The thumb rests on this piece to work a small joystick on a handheld instrument.

- Datum: the stick's pivot, z along the stick.
- It sits on a white dome of 15 mm radius about the pivot.
- Five posts rise from the dome to z 17.6: a round one 2.8 mm across in the middle, and four outward-pointing arrows 90° apart, about 2.7 mm wide and reaching from 2.5 to 4.6 mm out. They must show from above as direction marks.
- The stick tilts 12° every way. The housing's opening is 23.2 mm across at z 10.5, and the cap must not touch it.
- Thumb force: up to 2 N sideways.
- Bare fingers, gloves, ethanol wipes.
- Yearly need: 5,000.

The marks get wiped with ethanol all day, so I don't print them. The cap is moulded in blue PC-ABS with five openings, and the dome's white posts come up through them, flush with the top. The openings clear the posts by 0.05 mm. The posts also key the cap against turning and carry the thumb's side force, so solvent cement only has to hold it down.

The underside is hollowed to the dome's 15 mm radius, which gives the cement a close face. The cap is about 13 mm across at the rim. Tilted 12°, that rim still stays 2 mm inside the opening.

It is 2.6 mm thick in the middle. The sides slope in toward the top, which also frees it from the mould, and the upper edge is rounded by 1.4 mm for the thumb.

The model, in OpenSCAD:

```openscad
// Thumb cap.

$fn = 96;

DOME_R = 15;
CAP_R = 6.4;
CAP_TOP = 17.6;
BASE_Z = 12;
BASE_R = CAP_R + 0.2;
TOP_R = CAP_R - 0.3;
ROUND_R = 1.4;
eps = 0.01;

// The cap's outline, turned about Z, with its top edge rounded.
module blank() {
    lean = atan((BASE_R - TOP_R) / (CAP_TOP - BASE_Z));
    centre = [
        TOP_R + ROUND_R * tan(lean) - ROUND_R / cos(lean),
        CAP_TOP - ROUND_R
    ];
    steps = 24;

    rotate_extrude()
        polygon(concat(
            [[0, BASE_Z], [BASE_R, BASE_Z]],
            [for (i = [0 : steps])
                let (a = lean + (90 - lean) * i / steps)
                centre + ROUND_R * [cos(a), sin(a)]],
            [[0, CAP_TOP]]
        ));
}

// The openings for the dome's dot and four arrows, 0.05 larger all round than the posts.
module posts() {
    translate([0, 0, DOME_R - 1.2])
        linear_extrude(CAP_TOP - DOME_R + 1.2 + eps) {
            for (a = [0 : 90 : 270])
                rotate(a)
                    translate([3.2, 0])
                        offset(r = 0.4)
                            offset(delta = -0.4)
                                polygon([[-0.7, -1.8], [1.7, 0], [-0.7, 1.8]]);
            circle(1.45);
        }
}

difference() {
    blank();
    sphere(DOME_R, $fn = 192);
    posts();
}
```
